Each arm of a cargo quadcopter is a 30 mm tube held in two split clamps, and this is a clamp's upper half; 1,600 are needed a year. Take the tube's axis as datum. The lower half has M3 threads 18 mm either side of it and must stay 1 mm apart from this one when tight. The body's upper deck, 2 mm thick, rests on top at 20 mm height and is held by M3 x 8 screws 8.5 mm either side. Outboard, the body's cover stands 6.9 mm from the clamp's mid-plane. At full thrust the tube pushes the outer cap up with 910 N.

Two screws share 910 N, so each pulls 455 N. Treated as a straight beam, the cap bends at its crown with 455 × (18 − 7.5) = 4.8 N m. With 5 mm of metal over the tube and 8 mm along it, that is 4,800 / 33 = 144 MPa, about half the yield of 6061-T6.

The profile is milled lying flat, so every curve comes from one side, and the holes are drilled in a jig. The ears are only 15.5 mm high, to let the long clamp screws sit below the deck, and the 2.6 mm corner beside them stays clear of the screw heads. The crown narrows to 25 mm. Its two M3 threads run out into the tube's bore, but a screw that reaches 6 mm into them stops short of the tube. The bore is 30 mm, cut back 0.5 mm at the split so that the screws grip the tube.

The model, in build123d:

```python
"""Root cap, lying flat: the tube's axis is z, and y is height. Its ears are screwed down to the clamp's lower half, its crown carries the upper deck."""

from build123d import *

CLEAR = {2: 2.4, 2.5: 2.9, 3: 3.4, 4: 4.5, 5: 5.5}
ARM_Z = 405
TUBE_D = 30
ROOF_Z = 425
CLAMP_W = 42
CLAMP_T = 8
CLAMP_GAP = 1
CLAMP_BOLT_Y = 18
CAP_EAR, CAP_CROWN_W, CAP_SCREW_Y, CLAMP_THREAD = 15.5, 25, 8.5, 10
UP = (Align.CENTER, Align.CENTER, Align.MIN)
SIDES = (1, -1)


def hole(at, along, d, depth, point=False):
    """A hole from a point along a direction, flat-bottomed or ending in the drill's point."""
    with Locations(Plane(at, z_dir=along)):
        Cylinder(d / 2, depth, align=UP, mode=Mode.SUBTRACT)
        if point:
            with Locations((0, 0, depth)):
                Cone(d / 2, 0, 0.3 * d, align=UP, mode=Mode.SUBTRACT)


height = ROOF_Z - ARM_Z
with BuildPart() as part:
    with BuildSketch() as outline:
        with Locations((0, CLAMP_GAP / 2)):
            Rectangle(CLAMP_W, CAP_EAR - CLAMP_GAP / 2, align=(Align.CENTER, Align.MIN))
            Rectangle(CAP_CROWN_W, height - CLAMP_GAP / 2, align=(Align.CENTER, Align.MIN))
        fillet([v for v in outline.vertices().group_by(Axis.Y)[1] if abs(v.X) < CLAMP_BOLT_Y], 2.6)
        Circle(TUBE_D / 2, mode=Mode.SUBTRACT)
    extrude(amount=CLAMP_T / 2, both=True)
    for s in SIDES:
        hole((s * CLAMP_BOLT_Y, CAP_EAR, 0), (0, -1, 0), CLEAR[3], CAP_EAR)
        hole((s * CAP_SCREW_Y, height, 0), (0, -1, 0), 3, CLAMP_THREAD)

result = part.part
```
